- A 400 W servo motor turns a robot's forearm through a spur gear pair and a reducer. This is the motor's gear.
- Measured from the motor's flange face along its shaft: shoulder at 4 mm, shaft end at 25 mm, mating teeth from 18 to 30 mm, reducer's case from 31.5 mm on (115 mm across, on the mating gear's axis), far wall of the gear room beside it at 42 mm.
- Shaft 14 mm; 5 mm key, its top 9 mm from the axis; M5 thread in the end.
- Mating gear: 48 teeth, module 1.5, 20°, thinned by 0.1 mm, at 58.5 mm centres. Backlash of the pair: 0.2 mm.
- The gear enters with the motor through a 50 mm bore.
- Up to 2 Nm, both ways, at 4,800 rpm; in grease.
- Yearly need: 400.

At 58.5 mm centres, module 1.5 gives 78 teeth for the pair, so this gear has 30. Its tips measure 48 mm and clear the 50 mm bore by 1 mm all round.

The peak tooth force is only 2 / 0.0225 = 89 N. Hardening is for wear at 4,800 rpm against a steel mate. 16MnCr5 is turned, broached, hobbed with the teeth 0.1 mm thin, and case-hardened. Only the bore is ground afterwards.

The shaft ends inside the width of the mesh, so the piece can be short: 4 to 30 mm from the flange. The teeth take 17 to 30 mm, which covers the mating face with 1 mm to spare on the motor's side. Behind them a 30 mm hub leaves 5.5 mm of metal at the keyway's corners and lets the hob run out.

The bore stops at 26 mm, 1 mm past the shaft's end, in a recess 24 mm wide and 4 mm deep. A thin washer and a low-headed M5 screw sit there and draw the gear against the shaft's shoulder. The teeth end 1.5 mm short of the reducer's case. With a 2 mm washer and a 2.75 mm head the screw ends at 30.75 mm, 0.75 mm short of it; the 5 mm head of a cap screw would hit it.

The model, in build123d:

```python
"""Roll pinion."""

import math
from dataclasses import dataclass
from build123d import *

X, Y, Z = Vector(1, 0, 0), Vector(0, 1, 0), Vector(0, 0, 1)
FLOOR = Pos(0, 0, 0)
LEAD = 0.5  # lead-in chamfer


def at(origin, way=Z, x=None):
    """A place whose z points along way."""
    return Plane(origin, x or (Y if abs(way.X) > 0.5 else X), way).location


def both(size, middle=0):
    return (middle - size, middle + size)


@dataclass(frozen=True)
class Motor:
    """AC servo with shaft seal, key, brake and encoder, IP67 with its plugs in; 5,000 rpm at most, 6,000 with a 60 flange.
    The flange face is z = 0, the shaft points to +z and the sockets to +y."""
    name: str
    side: float
    flange: float
    stator: float
    brake: float
    encoder: float
    spigot: float
    pilot: float
    pcd: float
    screw: int
    shaft: float
    reach: float
    key: float
    end_screw: int
    socket: float
    grams: float
    spigot_seal: bool = False  # the O-ring lies round the spigot where the flange has no room for it

    def o_ring(self):
        """Its inner diameter, and the height of its middle."""
        return (self.spigot - 2 * GROOVE_DEPTH, self.pilot / 2) if self.spigot_seal else (self.spigot + 2, -GROOVE_DEPTH / 2)

    def key_top(self):
        return self.shaft / 2 + 0.4 * self.key

    def sockets(self):
        """Middles of the power and the encoder socket."""
        return [Vector(0, (self.side + self.socket) / 2, -self.stator - z) for z in (self.brake / 2, self.brake + self.encoder / 2)]


def box(x0, x1, y0, y1, r=0):
    return [(x0, y0, r), (x1, y0, r), (x1, y1, r), (x0, y1, r)]


ROLL_MOTOR = Motor("AC servo motor 400 W 200 V, 1.27 N m, 60 flange, 24 V brake, 17 bit absolute encoder, PTC thermal protector, IP67", 60, 7, 76, 28, 22, 50, 3, 70, 4, 14, 25, 5, 5, 9, 1700)
GROOVE_DEPTH = 1.5
ROLL_MODULE, ROLL_TEETH = 1.5, (30, 48)
BACKLASH = 0.1  # off each gear of a pair, which leaves 0.27 of centre distance for quench growth, run-out and the bores; the flanks are finish-hobbed before hardening, not ground
HUB_OVERHANG = 1


def corners(points):
    """For each corner (x, y, radius) of an outline: its point, or the start, middle and end of its round."""
    spots, found = [Vector(p[0], p[1]) for p in points], []
    for k, p in enumerate(spots):
        r = points[k][2] if len(points[k]) > 2 else 0
        a, b = (spots[k - 1] - p).normalized(), (spots[(k + 1) % len(spots)] - p).normalized()
        half = math.radians(a.get_angle(b)) / 2
        found.append([p + a * (r / math.tan(half)), p + (a + b).normalized() * (r / math.sin(half) - r), p + b * (r / math.tan(half))] if r else [p])
    return found


def joined(arcs):
    edges = []
    for this, following in zip(arcs, arcs[1:] + arcs[:1]):
        if len(this) == 3:
            edges.append(Edge.make_three_point_arc(*this))
        if (following[0] - this[-1]).length > 1e-5:
            edges.append(Edge.make_line(this[-1], following[0]))
    face = Face(Wire(edges))
    return face if face.normal_at().Z > 0 else -face


def sketch(points):
    """A closed outline through corners (x, y) or (x, y, radius)."""
    return joined(corners(points))


def prism(face, low, high, place=FLOOR):
    return place * Solid.extrude(Pos(0, 0, low) * face, Z * (high - low))


def turned(section, place=FLOOR):
    """A solid of revolution about the z of place, from corners (radius, z)."""
    return place * Solid.revolve(Plane.XZ * sketch(section), 360, Axis.Z)


def bore(place, *steps):
    """A stepped bore (diameter, depth) into the face at place, with a lead-in at each mouth."""
    section, z = [(0, 0)], 0
    for d, depth in steps:
        section += [(d / 2 + LEAD, -z), (d / 2, -z - LEAD), (d / 2, -depth)]
        z = depth
    return turned([*section, (0, -z)], place)


def cut(*shapes):
    add(list(shapes), mode=Mode.SUBTRACT)


def machine(bores=(), holes=()):
    for place, *steps in bores:
        cut(bore(place, *steps))
    for flat in (True, False):
        tools = [at(p, h.way) * tool for h in holes if (h.kind == "flat") == flat for tool in [turned(h.section())] for p in h.mouths]
        if tools:
            cut(*tools)


def spur(module, teeth):
    """Involute teeth of 20 degrees, the first on +x."""
    pitch_r, angle = module * teeth / 2, math.radians(20)
    base_r, root_r, tip_r = pitch_r * math.cos(angle), pitch_r - 1.25 * module, pitch_r + module

    def flank(r, side, k):
        roll = math.acos(min(base_r / r, 1))
        half = (math.pi * module / 2 - BACKLASH) / (2 * pitch_r) + math.tan(angle) - angle - math.tan(roll) + roll
        return (X * r).rotate(Axis.Z, 360 * k / teeth + side * math.degrees(half))

    start, edges = max(base_r, root_r), []
    for k in range(teeth):
        for side in (-1, 1):
            edges.append(Edge.make_spline([flank(start + (tip_r - start) * f, side, k) for f in (0, 0.15, 0.4, 0.7, 1)]))
            if start > root_r:
                edges.append(Edge.make_line(flank(root_r, side, k), flank(start, side, k)))
        edges += [Edge.make_line(flank(tip_r, -1, k), flank(tip_r, 1, k)), Edge.make_line(flank(root_r, 1, k), flank(root_r, -1, k + 1))]
    return Face(Wire(edges))


def keyway(motor, low, high):
    return prism(sketch(box(0, motor.key_top() + 0.2, *both(motor.key / 2))), low, high)


def lead_in(d, z, way, inside=False):
    """The chamfered start of a diameter, from its end face at z, running the given way."""
    return [(d / 2 + (LEAD if inside else -LEAD), z), (d / 2, z + way * LEAD)]


def lead_out(d, z, way, inside=False):
    return lead_in(d, z, -way, inside)[::-1]


def tip_r(module, teeth):
    return module * (teeth + 2) / 2


def pinion_section(motor, tip, hub_r, teeth_z, recess_r=None):
    start, web = motor.pilot + 1, motor.reach + HUB_OVERHANG
    recess = [(recess_r, teeth_z[1]), (recess_r, web)] if recess_r else []
    return [*lead_out(motor.shaft, start, -1, True), (hub_r, start), (hub_r, teeth_z[0]), (tip, teeth_z[0]), (tip, teeth_z[1]), *recess, (motor.shaft / 2, web)]


ROLL_PINION_TEETH_Z = (17, 30)
ROLL_PINION = pinion_section(ROLL_MOTOR, tip_r(ROLL_MODULE, ROLL_TEETH[0]), 15, ROLL_PINION_TEETH_Z, 12)


def gear(section, module, teeth, low, high, motor=None, holes=()):
    with BuildPart() as wheel:
        revolve(Plane.XZ * sketch([(min(r, tip_r(module, teeth) - 2.5 * module), z) for r, z in section]), Axis.Z)
        if motor:
            cut(keyway(motor, 0, high))
        machine(holes=holes)
        extrude(spur(module, teeth).cut(Face(Wire.make_circle(tip_r(module, teeth) - 3 * module))).moved(Pos(0, 0, low)), high - low, Z)
    return wheel.part


result = gear(ROLL_PINION, ROLL_MODULE, ROLL_TEETH[0], *ROLL_PINION_TEETH_Z, ROLL_MOTOR)
```
